- End of the turning bell in a drone motor: it joins the magnet ring to the shaft and drives the propeller. Cooling air must get through it to the winding.
- Heights are from the motor's mounting face, diameters about its axis.
- Shaft: 5.015 ± 0.0025 mm from 28 to 32.4 mm, 5 mm above. Its 7.5 mm collar pushes up at 28 mm with 3,000 N when the propeller nut is tight.
- Ring: steel, bore 34 mm, outside 37.2 mm, upper end at 27 mm. It must run true within a 0.2 mm air gap.
- Fourteen magnets, 5 mm wide, equally spaced inside the ring, from 10 to 25 mm. They need spacing while their glue sets.
- The winding ends at 26.9 mm, and with the motor off its arm the bell can be pushed up to 0.95 mm toward it.
- Propeller: flat hub face 14 mm across, seat at 32.8 mm.
- Torque 0.88 N m, either way; 13,755 rpm; rain.
- Yearly need: 50,000.

The shaft's press fit stresses the hub for life, in the wet, so the cap is 6061-T6 aluminium rather than a stronger alloy prone to stress corrosion. At 0.0175 mm interference the hoop stress is about 170 MPa.

Spigot and shaft bore are turned in one chucking, since they set how true the ring runs. The spigot is 34.05 mm, pressed into the ring, with a shoulder at 27 mm. The floor at 28 mm clears the winding even when the bell is pushed down.

Fourteen pockets 5.2 mm wide and 1.5 mm deep, milled in the spigot's end, leave lugs that space the magnets. The pocket floors stop them at 25 mm.

Six windows between 14 and 31 mm diameter let the air through. The spokes between them are 2.4 mm wide and deepen toward the hub, where bending is about 22 MPa.

The 12 mm propeller seat has 18 vee grooves, 0.3 mm deep, to grip the hub either way.

The part in CadQuery (millimetres):

```python
"""Cap. Spoked end of the bell, with the propeller seat; it is drawn at its height above the mounting face."""

import math

import cadquery as cq

BELL_D = 37.2
SEAT_Z = 32.8  # propeller seat
LEAD_IN = 0.3  # chamfer of ends that enter a fit
CORE_Z = 10
CORE_L = 15
CORE_END_Z = CORE_Z + CORE_L
CORNER_R = 0.4  # turned inside corners
RING_BORE = 34
RING_Z = 9.5
RING_L = 17.5
POLES = 14
MAGNET_W = 5
RING_END_Z = RING_Z + RING_L
SPIGOT_D = RING_BORE + 0.05  # pressed into the ring
SPIGOT_BORE = 31.8
LUG_H = 1.5  # lugs between the magnets
POCKET_W = MAGNET_W + 0.2
FLOOR_Z = 28
BAND_Z = 28.7  # end of the round band above the ring
SHOULDER_D, SHOULDER_Z = 33.6, 29.9
HUB_D, HUB_Z = 12, 32
SPOKES = 6
SPOKE_W = 2.4
WINDOW_IN_D, WINDOW_OUT_D = 14, 31
WINDOW_R = 2
RECESS_D, RECESS_H = 7.6, 0.4
GRIP_TEETH, GRIP_H = 18, 0.3  # vee grooves in the propeller seat
CAP_Z = CORE_END_Z - LUG_H
SHAFT_D = 5  # propeller face: M5 x 0.8, right-handed, for hubs bored 5 mm; the nut takes 3 N m


def window_outline():
    """The cooling window that lies about x, between two spokes, with sharp corners."""
    r_in, r_out = WINDOW_IN_D / 2, WINDOW_OUT_D / 2
    a_in = math.pi / SPOKES - math.asin(SPOKE_W / 2 / r_in)
    a_out = math.pi / SPOKES - math.asin(SPOKE_W / 2 / r_out)
    x_in, y_in = r_in * math.cos(a_in), r_in * math.sin(a_in)
    x_out, y_out = r_out * math.cos(a_out), r_out * math.sin(a_out)
    return (
        cq.Workplane("XY")
        .moveTo(x_in, -y_in)
        .lineTo(x_out, -y_out)
        .threePointArc((r_out, 0), (x_out, y_out))
        .lineTo(x_in, y_in)
        .threePointArc((r_in, 0), (x_in, -y_in))
        .close()
    )


bore, spigot, recess_z = SHAFT_D / 2, SPIGOT_D / 2, SEAT_Z - RECESS_H
cap = (
    cq.Workplane("XZ")
    .moveTo(bore + LEAD_IN, FLOOR_Z)
    .lineTo(SPIGOT_BORE / 2 - CORNER_R, FLOOR_Z)
    .tangentArcPoint((SPIGOT_BORE / 2, FLOOR_Z - CORNER_R), relative=False)
    .lineTo(SPIGOT_BORE / 2, CAP_Z)
    .lineTo(spigot - LEAD_IN, CAP_Z)
    .lineTo(spigot, CAP_Z + LEAD_IN)
    .lineTo(spigot, RING_END_Z)
    .lineTo(BELL_D / 2, RING_END_Z)
    .lineTo(BELL_D / 2, BAND_Z)
    .lineTo(SHOULDER_D / 2, SHOULDER_Z)
    .lineTo(HUB_D / 2, HUB_Z)
    .lineTo(HUB_D / 2, SEAT_Z)
    .lineTo(RECESS_D / 2, SEAT_Z)
    .lineTo(RECESS_D / 2 - RECESS_H, recess_z)
    .lineTo(bore, recess_z)
    .lineTo(bore, FLOOR_Z + LEAD_IN)
    .close()
    .revolve(360, (0, 0, 0), (0, 1, 0))
)

window = window_outline().extrude(SEAT_Z).edges("|Z").fillet(WINDOW_R)
for k in range(SPOKES):
    cap = cap.cut(window.rotate((0, 0, 0), (0, 0, 1), 360 * k / SPOKES))

pockets = (  # the magnets' ends sit between lugs
    cq.Workplane("XY", origin=(0, 0, CAP_Z))
    .polarArray(SPIGOT_BORE / 2, 0, 360, POLES)
    .rect(POCKET_W, POCKET_W)
    .extrude(LUG_H)
)
cap = cap.cut(pockets)

groove = (
    cq.Workplane("YZ")
    .moveTo(0, SEAT_Z - GRIP_H)
    .lineTo(2 * GRIP_H, SEAT_Z + GRIP_H)
    .lineTo(-2 * GRIP_H, SEAT_Z + GRIP_H)
    .close()
    .extrude(HUB_D)
)
for k in range(GRIP_TEETH):
    cap = cap.cut(groove.rotate((0, 0, 0), (0, 0, 1), 360 * k / GRIP_TEETH))

result = cap
```
